Each tooth of a servo motor's stator carries a coil on an insulating former, wound before it is slid on. Radii are from the motor's axis, lengths from the middle of the stack.
- Tooth: 4.6 mm wide, 58 mm long, from radius 15.7 to the yoke at 25.9 mm; the former slides on from outside
- Twelve in a ring, 30° apart, with about 0.3 mm for resin between neighbours
- Coil: 43 turns, wire 0.63 mm over its enamel
- A ring-shaped circuit board, 1.2 mm thick, lies on the formers at the rear, 33.6 mm from the middle; its bore is 31.4 mm, with a notch 2.1 mm wide and 1.3 mm deep at each tooth, and the formers must centre and clock it
- A bracket's boss, 30 to 40 mm across, ends 33.6 mm from the middle at the front
- Winding at 107 V, up to 136 °C; later enclosed in resin
- 240,000 a year

At 136 °C with thin walls, I choose PPS-GF40, injection moulded. Walls are 0.8 mm, because every tenth is lost to copper.

The tube's bore tapers by 0.5° a side, from 4.85 to 4.67 mm wide, so it releases from its slide and still passes the 4.6 mm tooth. Between the cheeks there is 8.3 mm at the root. That takes 13 wires of 0.63 mm side by side, and layers of 12, 9, 6 and 3 follow as the slot narrows inward.

The cheeks follow the 30° wedge: 8.1 mm wide inside and 13.1 mm outside. They thin toward their edges for draft.

The inner cheek stops 31.5 mm from the middle at the front, 2.1 mm clear of the bracket's boss. At the rear it rises past the board's seat as a peg 2 mm wide and 1.2 mm high; twelve of them centre and clock the board.

The model, in build123d:

```python
"""Bobbin. x is radial and z axial, with the origin on the motor's axis at the middle of the stack."""

import math
from build123d import *

BORE_DRAFT = 0.5
LAMINATION_T = 0.5
LAMINATIONS = 116
STACK_L = LAMINATION_T * LAMINATIONS
TEETH = 12
TOOTH_W = 4.6
SLOT_IN, SLOT_OUT = 15.7, 25.9  # floor and roof of a slot, from the axis
BOBBIN_WALL, BOBBIN_END, BOBBIN_OUT, CHEEK_R = 0.8, 4.6, SLOT_OUT - 0.1, 3.5
BOBBIN_LOW = 2.5  # the inner cheek's front end, which clears the front bearing's boss
BOBBIN_TUBE = (TOOTH_W + 1.85, STACK_L + 2.4)
CHEEK_ROOT = BOBBIN_WALL + 0.1
PHASE_GAP = 0.3  # of resin between neighbouring coils
PEG_W = 2
LINK_BOARD_T = 1.2
FROM_X = (Align.MIN, Align.CENTER, Align.MIN)


def slope(angle):
    return math.tan(math.radians(angle))


def slot_half(radial):
    """How far a bobbin or coil may reach to the side of its tooth."""
    return radial * slope(180 / TEETH) - PHASE_GAP / 2


def bobbin_bore():
    with BuildPart() as bore:
        with BuildSketch(Plane.YZ.offset(SLOT_IN)):
            Rectangle(BOBBIN_TUBE[0] - 2 * BOBBIN_WALL, BOBBIN_TUBE[1] - 2 * BOBBIN_WALL)
        extrude(amount=BOBBIN_OUT - SLOT_IN, taper=BORE_DRAFT)
    return bore.part


end = STACK_L / 2 + BOBBIN_END
with BuildPart() as bobbin:
    for face, way, front, rear in ((SLOT_IN, 1, STACK_L / 2 + BOBBIN_LOW, end + LINK_BOARD_T), (BOBBIN_OUT, -1, end, end)):
        half = slot_half(min(face, face + way * BOBBIN_WALL))
        with BuildPart() as cheek:
            with BuildSketch(Plane.XY.offset(-front)):  # it thins toward its edges for draft
                Polygon(*[(face, -half), (face + way * BOBBIN_WALL, -half), (face + way * CHEEK_ROOT, 0), (face + way * BOBBIN_WALL, half), (face, half)][::way], align=None)
            extrude(amount=front + rear)
            if way < 0:
                with BuildSketch(Plane.YZ.offset(face)):
                    RectangleRounded(2 * half, 2 * end, CHEEK_R)
                extrude(amount=-CHEEK_ROOT, mode=Mode.INTERSECT)
            else:  # what is left between these cuts is the peg for the connection board
                with Locations([(face, side * (PEG_W + half) / 2, end) for side in (-1, 1)]):
                    Box(CHEEK_ROOT, half, LINK_BOARD_T, align=FROM_X, mode=Mode.SUBTRACT)
    with BuildSketch(Plane.YZ.offset(SLOT_IN)):
        RectangleRounded(*BOBBIN_TUBE, BOBBIN_WALL)
    extrude(amount=BOBBIN_OUT - SLOT_IN)
    add(bobbin_bore(), mode=Mode.SUBTRACT)

result = bobbin.part
```
